- Covers the free end of a springy whip antenna on a hand-thrown robot, so that it can't stab a hand or an eye, or catch in grass and cables.
- The whip is 3.5 mm thick, sheathed in plastic, and straight for its last 100 mm. The tip may reach 15 mm beyond its end.
- It must not disturb a 2.4 GHz antenna.
- Light: up to 6 g, or the whip sways.
- It has to stay on when a landing pulls it along the whip at up to 16,800 m/s².
- Outdoors, wet. 200 a year.

The antenna rules out metal, and 200 a year doesn't pay for a mould, so I turn the tip from ABS rod, which also glues well.

A body 16 mm across with a 6 mm radius at its crown is blunt enough to press on skin. Below, it narrows over 4.5 mm to a 5.5 mm neck, so there is no wide shoulder to catch on a cable as the robot drives off. The neck's end is square, though, and stands 1 mm proud of the whip all round, which if left bare would catch grass or a thin cable. So when the tip is glued on, a bead of the same glue goes round the whip against this step, and slopes it down over 2 mm.

The whip sits in a 3.6 mm socket, 16 mm deep, which leaves 0.05 mm all round for glue. The tip weighs about 5 g, so the worst landing pulls with 0.005 × 16,800 = 84 N. On π × 3.6 × 16 = 181 mm² that is 0.5 MPa, little for a glued joint. Of the 28 mm length, 12 mm stand beyond the whip's end.

CAD program (CadQuery, mm):

```python
"""Antenna tip."""

import cadquery as cq

WHIP_D = 3.5
TIP_D = 16
TIP_L = 28
TIP_R = 6
TIP_CONE = 4.5
TIP_NECK = 5.5  # a bead of glue, laid as the tip goes on, slopes its square end down to the whip
TIP_SOCKET = 16


def outline(corners):
    """A face through corners (x, y) or (x, y, radius)."""
    points = [c[:2] for c in corners]
    sketch = cq.Sketch().polygon([*points, points[0]])
    for x, y, *radius in corners:
        if radius:
            corner = cq.selectors.NearestToPointSelector((x, y, 0))
            sketch = sketch.reset().vertices(corner).fillet(radius[0])
    return sketch.reset()


TIP_BORE = WHIP_D + 0.1
TIP_PROFILE = [(TIP_NECK / 2, 0), (TIP_D / 2, TIP_CONE, 3), (TIP_D / 2, TIP_L, TIP_R), (0, TIP_L)]
corners = [(0, TIP_SOCKET), (TIP_BORE / 2, TIP_SOCKET), (TIP_BORE / 2, 0), *TIP_PROFILE]

section = outline(corners)
result = cq.Workplane("XZ").placeSketch(section).revolve(360, (0, 0, 0), (0, 1, 0))
```
